Inside a wing panel, a member must carry twist from the rib beside a tail boom to the rib at the wing's root. At the worst tail load that is 130 N·m.

Measured outward from the panel's root face, the root rib occupies 1 to 7.4 mm and the boom's rib 341.1 to 345.9 mm. Both are aluminium plate, with openings cut to suit. A fairing starts right outboard of the boom's rib, so nothing may stick out there. Thin plywood ribs stand between the two.

Fore and aft, there is room from 158 to 243 mm behind the leading edge, and at least 30 mm of height. The main spar ahead takes the bending. The place is dry, but gets as hot as a wing in the sun. One in each wing, two wings, 24 aircraft a year.

Twist wants a closed section that encloses as much area as possible. The wing is shallow, so a round tube could be only 30 mm across; with a 1.2 mm wall it would turn about 4.3° under 130 N·m. A flat rectangular tube uses the length along the chord instead.

I take drawn 6061-T6 tube, 63.5 × 25.4 × 1.2 mm. The shear stress is 130,000 / (2 × 62.3 × 24.2 × 1.2) = 36 MPa. It turns about 1.5° over its length, so stiffness decides the size, not strength.

It is sawn to 344.6 mm. That reaches through both aluminium ribs and ends 0.3 mm short of the boom rib's outer face, clear of the fairing. Its flat sides key into the rib openings, so the joint carries twist by shape as well as by glue. No holes are needed.

CAD program (CadQuery, mm):

```python
"""Torque box. z runs outboard from its root end, which lies 1 mm outboard of the panel's root face; x runs aft and y up from the middle of its section, 200 mm behind the leading edge."""

import cadquery as cq

BOND = 0.12  # glue line between the boom ribs and the fairing
ROOT_X = 210
TORQUE_BOX = (63.5, 25.4, 1.2)
TORQUE_BOX_R = 0.5
PLUG_GRIP = 6.35
BOOM_X = 584
FAIRING_W = 56
RIBS = {"Root rib": (1, PLUG_GRIP)}  # inner face from the root, thickness

NOTCH = (BOOM_X - ROOT_X - FAIRING_W / 2 - BOND, BOOM_X - ROOT_X + FAIRING_W / 2 + BOND)

TORQUE_BOX_L = round(NOTCH[0] - RIBS["Root rib"][0] - 0.3, 1)

wide, high, wall = TORQUE_BOX

result = (
    cq.Workplane("XY")
    .rect(wide, high)
    .extrude(TORQUE_BOX_L)
    .edges("|Z")
    .fillet(TORQUE_BOX_R)
    .faces(">Z")
    .workplane(origin=(0, 0, TORQUE_BOX_L))
    .rect(wide - 2 * wall, high - 2 * wall)
    .cutThruAll()
)
```
